Under a drone's belly, two parallel rails carry the payload and let it be shifted fore and aft for balance. Design one rail.

Take the front hanger as datum and measure rearward. Hangers hold the rail at 0 and 296 mm, in eyes of 12.1 mm bore and 6 mm width. Two carriers, with the same eyes and 110 mm apart, slide on it between the hangers and bring the load. M3 set screws lock all four eyes from the side.

The payload weighs 5 kg and a hard landing reaches 9 g, which makes 110 N on each carrier, anywhere along the span. The rail hangs in the open, in rain and dust. Every aircraft takes two, so 60 a year.

The eyes ask for a smooth 12 mm round, and tube gives it with little mass. A 12 x 1 mm tube in 6061-T6 has a section modulus of 88 mm³.

Two loads of 110 N, 110 mm apart, bend a 296 mm span most when one of them stands 27.5 mm off the middle. The moment is then 10.8 N m and the stress 123 MPa, less than half of the alloy's 276 MPa yield. So the payload may be locked at any place between the hangers.

The tube is sawn to 410 mm, which leaves 104 mm ahead of the front hanger and 10 mm behind the rear one. It has no holes: a cross hole would weaken it and fix the payload's place, whereas the set screws bear anywhere on the plain surface. Anodising protects it outdoors.

CAD program (CadQuery, mm):

```python
"""Payload rail. z = 0 is its front end and +z runs rearward; the front hanger, the brief's datum, is at z = 104."""

import cadquery as cq

TUBE_WALL = 1
RAIL_D = 12
RAIL_LONG = 410


def tube(d, length):
    return cq.Workplane("XY").circle(d / 2).circle(d / 2 - TUBE_WALL).extrude(length)


result = tube(RAIL_D, RAIL_LONG)
```
